Between a robot's tool flange and a glass gripper, two round aluminium plates have to be held 136 mm apart, face to face, and joined for good. Each plate is closed in the middle and has a centring stub 64.5 mm across and 5 mm high, and the plates' screws leave a diameter of about 110 mm free around the axis. Gripper and pane together weigh up to 75 kg and bend the joint with about 400 N m when the arm brakes; weight counts against the payload, and 2,500 are needed a year.

The piece takes bending from any side and some twist, so a round tube suits it. Stock of 85 mm with a 10 mm wall has a bore of 65 mm, which drops over the stubs with 0.5 mm of play and centres both plates without machining, if the stock is true to size. The bore of extruded tube can vary by more than this play, so the order must ask for 64.7 mm at the least; a tighter end has to be bored out 6 mm deep.

Bending stress is 400,000 / 39,700 = 10 MPa. That is low even for 6061 softened by a weld, and the 10 mm wall gives a fillet plenty of metal to bite on. The outside leaves about 12 mm all round for the weld before the screws begin.

The tube weighs 0.9 kg; in steel it would be 2.5 kg. Two square saw cuts at 136 mm set the distance between the plates. The only other work drawn on it is a vent, a 4 mm hole through one wall at mid-length, drilled before welding. Without it the tube, welded all round to two closed plates, would shut in its air, which swells in the heat and blows through the last of the weld. The hole lies clear of both welds, and three times the 10 MPa at its edge is still low.

The part in CadQuery (millimetres):

```python
"""Spacer tube."""

import cadquery as cq

SPACER_TUBE = (85, 10, 136)
VENT_D = 4

d, wall, length = SPACER_TUBE

tube = cq.Workplane("XY").circle(d / 2).circle(d / 2 - wall).extrude(length)

vent = cq.Workplane("YZ", origin=(0, 0, length / 2)).circle(VENT_D / 2).extrude(d)
tube = tube.cut(vent)  # through one wall; it lets the heated air out during welding

result = tube
```
